Seat height on this machine is set by a post that slides in a sleeve. Please design the post, 200 a year. Positions are measured down the post from its top, with the seat at its lowest.

The sleeve is 90 mm long, from 28 to 118 mm, with a nylon liner for 38.1 mm square tube at each end; the liners' lips add 3 mm. A 9.9 mm locking pin enters from the right at 73 mm. The seat rises 125 mm in 25 mm steps and must not pull out; allow 1.5 mm of overrun at the top, so that the pin drops in on the way back.

On top sits the seat plate, which is 3° off square to the post. A 6 mm rib under it meets the middle of the post's front wall over the top 28 mm. Both are welded to the post.

The seat carries 2.6 kN, centred about 114 mm in front of the post, and the rib thrusts on that wall with roughly 10 kN. Indoor use.

The liners fix the outside at 38.1 mm square, so strength has to come from the wall. Overall bending is mild: 2.6 kN × 114 mm = 296 N·m, about 50 MPa. The rib is harsher, because it pushes on the middle of a flat wall. I therefore use a 4.8 mm wall in S355.

Six holes at 25 mm pitch run down the right wall, from 73 to 198 mm. They lie on its centreline, where front-to-back bending is nil. They are 10.5 mm for the 9.9 mm pin, except the first at 12 mm, so that the pin always drops in when the seat rests at the bottom.

At 251.5 mm an 8 mm hole goes through both walls for a spring pin. It meets the lower liner after 126.5 mm of travel. The post is 270 mm long, so it always fills the sleeve. It is sawn, with its top mitred by 3°, drilled, welded to the seat plate and rib, and only then powder-coated.

CAD program (CadQuery, mm):

```python
"""Seat post. X runs up it and Z points to the front. Its top lies at X = 246, so a place measured down from the top is 246 - X."""

from math import radians, tan
import cadquery as cq

SEAT_POST = (38.1, 38.1, 4.8, 7)  # its 3/16 inch wall takes the thrust of the seat's rib
OVERRUN = 1.5  # the seat runs past its last hole, so that the pull pin drops in on the way back
LINER_LIP = 3
SEAT_AT = 246
SEAT_DIP = 3
SEAT_POST_L = 270
SLEEVE_AT, SLEEVE_L, SEAT_TRAVEL = 128, 90, 125
SEAT_PIN_AT = SLEEVE_AT + SLEEVE_L / 2  # on the right side, clear of the falling seat
STOP_PIN_D = 8
SEAT_STOP_AT = SLEEVE_AT - LINER_LIP - SEAT_TRAVEL - OVERRUN - STOP_PIN_D / 2
PIN_HOLE = 10.5
PIN_PITCH = 25
FIRST_HOLE = 12  # wider, so that the pin always drops in where the setting rests on its stop


def bar(w, h, r, start, end):
    """A length of solid bar along X, with rounded corners."""
    return (
        cq.Workplane("YZ", origin=(start, 0, 0))
        .rect(w, h)
        .extrude(end - start)
        .edges("|X")
        .fillet(r)
    )


def tube(section, start, end):
    """A length of hollow section along X."""
    w, h, wall, r = section
    return bar(w, h, r, start, end).cut(bar(w - 2 * wall, h - 2 * wall, r - wall, start, end))


def drill(d, depth, x):
    """A hole's tool, from the post's right side along +Y."""
    return cq.Workplane("XZ", origin=(x, -half, 0)).circle(d / 2).extrude(-depth)


def mitre(at, angle, size):
    """The waste beyond X = at, for an end longer toward +Z by the angle."""
    lean = size * tan(radians(angle))
    return (
        cq.Workplane("XZ")
        .polyline([(at - lean, -size), (at + size, -size), (at + size, size), (at + lean, size)])
        .close()
        .extrude(size, both=True)
    )


def pin_holes(first, travel):
    """Place and size of each hole for a pull pin."""
    return [(first - k * PIN_PITCH, PIN_HOLE if k else FIRST_HOLE) for k in range(travel // PIN_PITCH + 1)]


half = SEAT_POST[0] / 2
post = tube(SEAT_POST, SEAT_AT - SEAT_POST_L, SEAT_AT + half)
post = post.cut(mitre(SEAT_AT, -SEAT_DIP, 2 * half))
for x, d in pin_holes(SEAT_PIN_AT, SEAT_TRAVEL):
    post = post.cut(drill(d, half, x))
post = post.cut(drill(STOP_PIN_D, 2 * half, SEAT_STOP_AT))

result = post
```
